Please design the lid over the driver of a robot joint actuator. It protects the board from knocks and takes heat from six MOSFETs. Heights are from the actuator's front face, angles from +x.

The rear plate has a centring ring 67.92 mm across, from z = 27.5 to 29, with six M2.5 threads on a 63 mm circle at 0, 60, 120, 180, 230 and 310°. The board is 67 mm across, cut back to 4.4 mm round each thread's axis, with the corners there rounded to 2 mm and its top at z = 31.9. Toward -y it has a tongue 24 mm wide, which ends at y = -33.5 and runs into the round edge with 2 mm fillets.

Two sockets face -y, with their mouths at y = -33.5. Together they span x = -11.3 to 11.5 and reach z = 37.1; plugs must go in freely. The MOSFETs cover 35 × 6 mm round x = 0, y = 14.5, with tops at z = 32.9. A soft pad of that area, 1.5 mm thick, lies on them and should be squeezed by 0.4 mm. Stay within z = 45. Indoor use, 2,000 a year.

Heat decides the material: 6061-T6 conducts it from the pad to the whole lid. The outside and the 68 mm centring bore are turned, and the inside is milled, because columns and heat sink stand in it.

A block reaches down from the lid to z = 34, which squeezes the 1.5 mm pad to 1.1 mm. A rim 0.4 mm high keeps the pad in place.

Six columns, 7.2 mm across, take the screws and clear the board by 0.8 mm. They land on the centring ring, while the outer edge stays 0.1 mm open, so the clamping force goes through the columns. The screw heads lie in open notches 2.8 mm deep.

The window is 25 mm wide and open at the bottom, with 0.3 mm over the taller socket, 0.5 mm on each side of the board's tongue and 0.2 mm at the tongue's fillets. A flat on the lid above it makes way for the plugs. The wall is 1.5 mm thick and the lid 1.1 mm, which puts the top at z = 38.5.

The part in CadQuery (millimetres):

```python
"""Driver cover."""

from math import hypot
import cadquery as cq

COVER_D = 71
REAR_Z = 27.5
TOP_Z = 38.5
SEAM_GAP = 0.1  # the seam at the outer edge stays open, so that the screws clamp on the columns
EDGE = 0.5
LEAD_IN = 0.3
NOTCH_PCD, NOTCH_W, NOTCH_Z, NOTCH_ROUND, NOTCH_BREAK, NOTCH_ANGLES = 63, 5, 35.7, 0.6, 0.25, (0, 60, 120, 180, 230, 310)
WINDOW_W, FLAT_Y, LID_Z = 25, -33.7, 37.4
CLEARANCE = {2: 2.2, 2.5: 2.7}
SLIP = 0.04
PILOT_D = 68
PILOT_Z = 29
COLUMN_D, COLUMN_BLEND = 7.2, 2.5  # columns under the cover's notches
BOARD_Z = 30.3
BOARD_T = 1.6
BOARD_TOP = BOARD_Z + BOARD_T
FET_SIZE = (5, 6, 1)
FET_Y = 14.5
PAD_SIZE, PAD_ROUND, PAD_SQUEEZE = (35, 6, 1.5), 1.6, 0.4  # soft thermal pad; the heights under it stray by 0.25
PAD_PLAY, SINK_RIM, SINK_RIM_H = 0.1, 0.7, 0.4  # it lies in a tray of the cover's heat sink, whose rim keeps clear of the bus capacitors
FET_TOP = BOARD_TOP + FET_SIZE[2]
SINK_Z = FET_TOP + PAD_SIZE[2] - PAD_SQUEEZE


def on_circle(d, angles):
    """Places on a circle, with x pointing outward."""
    return [cq.Location((0, 0, 0), (0, 0, 1), a) * cq.Location((d / 2, 0, 0)) for a in angles]


NOTCH_SPOTS = on_circle(NOTCH_PCD, NOTCH_ANGLES)
COVER = [
    (0, PILOT_Z),
    (PILOT_D / 2, PILOT_Z),
    (PILOT_D / 2, REAR_Z + SEAM_GAP + LEAD_IN),
    (PILOT_D / 2 + LEAD_IN, REAR_Z + SEAM_GAP),
    (COVER_D / 2, REAR_Z + SEAM_GAP),
    (COVER_D / 2, TOP_Z - EDGE),
    (COVER_D / 2 - EDGE, TOP_Z),
    (0, TOP_Z),
]


def level(z):
    return cq.Workplane("XY", origin=(0, 0, z))


def corners_at(body, diameter):
    """The upright edges that lie on a diameter."""
    return body.edges("|Z").filter(lambda e: abs(2 * hypot(e.Center().x, e.Center().y) - diameter) < 0.01)


def cover_room():
    """The cover's inside, less the screw columns."""
    height = LID_Z - PILOT_Z
    columns = level(PILOT_Z).pushPoints(NOTCH_SPOTS).circle(COLUMN_D / 2).extrude(height)
    room = level(PILOT_Z).circle(PILOT_D / 2).extrude(height).cut(columns)
    return corners_at(room, PILOT_D).fillet(COLUMN_BLEND)


def pad_block(z, height, more=0):
    return (
        level(z)
        .center(0, FET_Y)
        .rect(PAD_SIZE[0] + 2 * more, PAD_SIZE[1] + 2 * more)
        .extrude(height)
        .edges("|Z")
        .fillet(PAD_ROUND + more)
    )


def notch_outlines(z):
    return level(z).pushPoints(on_circle(COVER_D, NOTCH_ANGLES)).slot2D(COVER_D - NOTCH_PCD + NOTCH_W, NOTCH_W)


def cover_notches():
    """All that lies outside the notched lid."""
    height = TOP_Z - NOTCH_Z
    lid = level(NOTCH_Z).circle(COVER_D / 2 + SLIP).extrude(height).cut(notch_outlines(NOTCH_Z).extrude(height))
    lid = corners_at(lid, COVER_D + 2 * SLIP).fillet(NOTCH_ROUND)
    return level(NOTCH_Z).circle(COVER_D / 2 + 2 * NOTCH_W).extrude(height).cut(lid)


cover = cq.Workplane("XZ").polyline(COVER).close().revolve(360, (0, 0), (0, 1))
cover = cover.cut(cover_room())
cover = cover.union(pad_block(SINK_Z - SINK_RIM_H, LID_Z - SINK_Z + SINK_RIM_H, SINK_RIM))  # heat sink of the MOSFETs
cover = cover.cut(pad_block(SINK_Z - SINK_RIM_H, SINK_RIM_H, PAD_PLAY))

# window of the sockets
window = cq.Workplane(origin=(0, -COVER_D / 2, LID_Z)).box(
    WINDOW_W, COVER_D - NOTCH_PCD + 4, LID_Z - REAR_Z, centered=(True, True, False)
).translate((0, 0, REAR_Z - LID_Z))
flat = cq.Workplane(origin=(0, FLAT_Y - (COVER_D - PILOT_D), LID_Z)).box(
    WINDOW_W, COVER_D - PILOT_D, TOP_Z - LID_Z, centered=(True, False, False)
)
cover = cover.cut(window).cut(flat)

cover = cover.cut(cover_notches())
# the notches' edges are broken
cover = cover.cut(notch_outlines(TOP_Z - NOTCH_BREAK).extrude(NOTCH_BREAK, taper=-45))
cover = cover.copyWorkplane(level(TOP_Z)).pushPoints(NOTCH_SPOTS).hole(CLEARANCE[2.5])

result = cover
```
